A gripper's piston pulls this part down 26.8 mm with 7.2 kN, and it must draw two steel jaws together and push them apart again. Datum is the stem axis at the underside of the part's head, jaws open. Each jaw offers a sloping T-slot, 25° from the axis and leaning inward as it rises: its front face crosses z = 0 at x = ±19.6, with a neck 19 wide through a 7 mm lip, then a slot 33.5 wide and 8 deep. The floor below lies at z = −27.4 and the roof at 18.6. A 30 mm bore guides the stem from z = −50.4 to −27.4, and the piston bolts on at z = −54.4 with an M12 screw and a 4 mm pin 10.5 off the axis. Housing ways, 18 wide in x, run from y = ±27 to ±39.5. If one finger meets the work first, it is pushed sideways with 10.4 kN; 300 a year.

Sliding under load on steel calls for a hard part, so I use O1 at 56 HRC, ground where it runs. The stem is turned from bar, and hooks and tongues are milled from both sides.

The room is 46 high and the stroke 26.8, so the head is 18 high with 0.6 left at each end. Each end carries a T-shaped hook, 32 wide on a 16 neck. About 13 x 17.2 mm of flat face pulls on the jaw's lip. With one finger taking everything, the 12 kN square to that face gives 54 MPa.

The side force would bend the stem, so two tongues, 17.92 wide and 66 across, run in the housing's ways. Alone they would bear 53 MPa. Hooks and tongues have lead-ins so that edges don't scrape. The stem is 29.95, with a 30° chamfer at its end to pass a seal.

CAD program (build123d, mm):

```python
"""Wedge."""

import math
from build123d import *

CAP_H, BODY_H, CASE_H = 24, 71, 52
SEAM_Z = CAP_H + BODY_H
EDGE = 0.5  # broken edges and lead-ins
THREADS = {"M4": (4, 0.7, 3.3), "M5": (5, 0.8, 4.2), "M6": (6, 1, 5), "M8": (8, 1.25, 6.8), "M10": (10, 1.5, 8.5), "M12": (12, 1.75, 10.2), "G1/4": (13.16, 1.337, 11.8)}
RUN_OUT = 3  # pitches of drilled hole under a blind thread
THREAD_LEAD = 0.3
PIN_SLIP = 0.03
RAMP = 25
SIN, COS, TAN = (f(math.radians(RAMP)) for f in (math.sin, math.cos, math.tan))
BORE_DEPTH = 48
SEAL_LEAD, SEAL_LEAD_ANGLE = 0.8, 30  # where a seal passes an edge
SEAL_LEAD_L = SEAL_LEAD / math.tan(math.radians(SEAL_LEAD_ANGLE))
STEM_D, STEM_PLAY = 30, 0.05
PILOT_DEPTH = 4
STEM_THREAD = 21
KEY_PIN_D = 4
KEY_PIN_X = 10.5
KEY_DEPTH = 6.5
KEY_HOLE = KEY_PIN_D + PIN_SLIP
ROOF = 6
GUIDE_H = CASE_H - ROOF
GUIDE_PLAY = 0.08  # the jaws are ground to suit their case, and run with half of it after anodising and plating
JAW_H = GUIDE_H - GUIDE_PLAY
PAD_X = 73.5
JAW_NOSE = 62.5
LIP, HOOK, HOOK_PLAY, CORE_GAP = 7, 8, 0.03, 0.5
WEDGE_W, WEDGE_H, WEDGE_NECK, WEDGE_GAP, ROOT_R, HOOK_LEAD = 32, 18, 16, 0.6, 0.5, 0.6
HOOK_IN, HOOK_OUT = LIP + HOOK_PLAY, LIP + HOOK - HOOK_PLAY
WEDGE_Z = SEAM_Z + GUIDE_H - WEDGE_GAP - WEDGE_H
STEM_L = WEDGE_Z - (CAP_H + BORE_DEPTH - PILOT_DEPTH)
WAY_W, WAY_L, WAY_R = 18, 79, 6.5
TONGUE_W, TONGUE_L, TONGUE_LEAD = WAY_W - GUIDE_PLAY, WAY_L - 2 * WAY_R, 0.8
DOWN = (Align.CENTER, Align.CENTER, Align.MAX)


def below(z, points):
    """Places on a face that looks down."""
    return Locations(*[Location((x, y, z), (180, 0, 0)) for x, y in points])


def hole(d, depth, lead=EDGE):
    """A hole with its lead-in, at the current places."""
    Cylinder(d / 2, depth, align=DOWN, mode=Mode.SUBTRACT)
    if lead:
        Cone(d / 2, d / 2 + lead, lead, align=DOWN, mode=Mode.SUBTRACT)


def drill_depth(thread, depth):
    return depth + math.ceil(RUN_OUT * THREADS[thread][1])


def tapped(thread, depth):
    """A tapped hole, with its tap drill running on."""
    major, _, core = THREADS[thread]
    hole(major, depth, THREAD_LEAD)
    hole(core, drill_depth(thread, depth), 0)


def ramp_plane(x, z):
    """Square to the slope: its x runs across the jaw, its y into the jaw, its z down the ramp."""
    return Plane(origin=(x, 0, z), x_dir=(0, 1, 0), z_dir=(SIN, 0, -COS))


def jaw_ramp_x(depth, z):
    """Where a face lies in the jaw, at height z, that is depth further out than its ramp."""
    return depth / COS + (JAW_H - z) * TAN - JAW_NOSE


def wedge_ramp_x(depth, z):
    """The same face, from the wedge's origin."""
    return PAD_X + jaw_ramp_x(depth, WEDGE_Z - SEAM_Z + z)


def hook_face(depth, ease):
    """A hook's face from bottom to top, with a lead-in at each end; ease is 1 on its inner face and -1 on its outer."""
    upright, slanted = (HOOK_LEAD, HOOK_LEAD / TAN), (HOOK_LEAD, HOOK_LEAD / (1 - TAN))
    (foot, low), (tip, high) = (slanted, upright)[::ease]
    return [(wedge_ramp_x(depth, 0) + ease * foot, 0), (wedge_ramp_x(depth, low), low),
            (wedge_ramp_x(depth, WEDGE_H - high), WEDGE_H - high), (wedge_ramp_x(depth, WEDGE_H) + ease * tip, WEDGE_H)]


ramp = ramp_plane(PAD_X - JAW_NOSE, SEAM_Z + JAW_H - WEDGE_Z)
with BuildPart() as wedge:
    with BuildSketch(Plane.XZ):
        Polygon((0, 0), *hook_face(HOOK_OUT, -1), (0, WEDGE_H), align=None)
    extrude(amount=WEDGE_W / 2, both=True)
    # a groove each side leaves a T-shaped hook
    with BuildSketch(ramp):
        with Locations((-WEDGE_W / 2, -CORE_GAP), (WEDGE_W / 2, -CORE_GAP)):
            RectangleRounded(WEDGE_W - WEDGE_NECK, CORE_GAP + HOOK_IN, ROOT_R, align=(Align.CENTER, Align.MIN))
    extrude(amount=JAW_H, both=True, mode=Mode.SUBTRACT)
    # lead-ins of the hook's inner faces
    for side in (-1, 1):
        with BuildSketch(Plane.XZ.offset(side * (WEDGE_NECK / 2 + ROOT_R))):
            Polygon((wedge_ramp_x(LIP / 2, 0), 0), *hook_face(HOOK_IN, 1), (wedge_ramp_x(LIP / 2, WEDGE_H), WEDGE_H), align=None)
        extrude(amount=side * WEDGE_W, mode=Mode.SUBTRACT)
    mirror(about=Plane.YZ)
    # tongues
    with BuildSketch(Plane.XZ) as tongue:
        Rectangle(TONGUE_W, WEDGE_H, align=(Align.CENTER, Align.MIN))
        chamfer(tongue.vertices(), TONGUE_LEAD)
    extrude(amount=TONGUE_L / 2, both=True)
    fillet(wedge.edges().filter_by(lambda edge: math.isclose(abs(edge.center().Y), WEDGE_W / 2) and abs(edge.center().X) < WAY_W / 2 and 0 < round(edge.center().Z, 1) < WEDGE_H), ROOT_R)
    Cylinder((STEM_D - STEM_PLAY) / 2, STEM_L, align=DOWN)
    stem_edges = wedge.edges(Select.LAST).filter_by(GeomType.CIRCLE).sort_by(Axis.Z)
    fillet(stem_edges[-1], ROOT_R)
    stem_end = wedge.faces().sort_by(Axis.Z)[0]
    chamfer(stem_end.edges(), SEAL_LEAD, SEAL_LEAD_L, reference=stem_end)
    with below(-STEM_L, [(0, 0)]):
        tapped("M12", STEM_THREAD)
    with below(-STEM_L, [(KEY_PIN_X, 0)]):
        hole(KEY_HOLE, KEY_DEPTH, THREAD_LEAD)

result = wedge.part
```
